- Yearly need: 1.
- The turning floor of a small robot arm: it joins the base servo to everything above.
- Datum: the upright turning axis, at this part's underside.
- Below: a round servo horn, 25 mm, with a centring rim 8 mm across and 1 mm high, and four M2 bolts on a 16 mm circle at 45° to x. Their pan heads, on top, are 4 mm wide and 1.6 mm high.
- Above: a flat riser plate that covers two of those heads. Four M3 clamp bolts pass through both, at x = −13.9 and 34.1, y = −22 and 35, with 7 mm washers underneath.
- An arm plate's heel sweeps a 12.9 mm radius about a level axis 18.5 mm above the datum.
- Two cable clips, 12 × 10 mm, are glued on top at (−32, 20) and (−32, −18).
- Load: 0.7 N m of tilt about y.

The heel's sweep leaves 18.5 − 12.9 = 5.6 mm for this part and its clearance. I rout it from 4 mm plywood, which leaves 1.6 mm.

A bolt head 1.6 mm high on top would leave the heel only about 0.5 mm, and would also hold the riser off its seat. So the four M2 holes are counterbored 4.5 mm wide and 1.8 mm deep. That leaves 2.2 mm of wood under each head. In tilt, the horn pries on its edge and the far pair of bolts pulls with 0.7 N m / 18.2 mm = 38 N, or about 2 MPa under each head.

The 8.2 mm centre hole fits over the horn's rim and centres the disc. The outermost clamp washer reaches 52.4 mm from the axis, so a diameter of 116 mm keeps more than 5 mm of wood outside it and carries both clips. One side has a flat, 52.5 mm from the axis.

CAD program (OpenSCAD, mm):

```openscad
// Lower disc.

$fn = 96;

PLY = 4;
EDGE_R = 1;  // eased corners
M2_HOLE = 2.2;
M3_HOLE = 3.2;
FIT = 0.2;  // of a seat or pilot in plywood
SERVO_L = 40.4;
SERVO_NOSE = 10.1;  // from the axis to the nearer end
SERVO_MID = SERVO_NOSE - SERVO_L / 2;
HORN_FACE = 19;
HORN_CIRCLE = 16;
HORN_PILOT = 8;
CENTRE_HOLE = HORN_PILOT + FIT;
DISC_D = 116;
DISC_FLAT = -52.5;
HEAD_BORE = 4.5;
HEAD_DEPTH = 1.8;  // sinks the horn bolts below the arm's sweep
NEAR_Y = -52;  // the near plate's face
PLATE_PITCH = 57;  // the step to the far one
FAR_Y = NEAR_Y + PLATE_PITCH;
SHOULDER_SERVO_Y = [for (y = [NEAR_Y, FAR_Y]) y + PLY + HORN_FACE];
CLAMP_PITCH = 48;  // a bolt at each end of a case
CLAMP_OFFSET = 7;  // behind the ears
CLAMP_BOLTS = [for (y = SHOULDER_SERVO_Y, i = [-1, 1])
    [-SERVO_MID + i * CLAMP_PITCH / 2, y + CLAMP_OFFSET]];

eps = 0.01;

// What lies of the disc between two chords, with the holes of the clamp bolts.
module disc_band(y0, y1) {
    difference() {
        offset(r = EDGE_R) offset(delta = -EDGE_R)
            intersection() {
                circle(d = DISC_D, $fn = 360);
                translate([-DISC_D, y0]) square([2 * DISC_D, y1 - y0]);
            }
        for (p = CLAMP_BOLTS)
            translate(p) circle(d = M3_HOLE);
    }
}

module horn_bolt_hole() {
    translate([0, 0, -eps]) cylinder(d = M2_HOLE, h = PLY + 2 * eps);
    translate([0, 0, PLY - HEAD_DEPTH]) cylinder(d = HEAD_BORE, h = HEAD_DEPTH + eps);
}

difference() {
    linear_extrude(PLY)
        difference() {
            disc_band(DISC_FLAT, DISC_D);
            circle(d = CENTRE_HOLE);
        }
    for (a = [0, 90, 180, 270])
        rotate([0, 0, a + 45]) translate([HORN_CIRCLE / 2, 0, 0]) horn_bolt_hole();
}
```
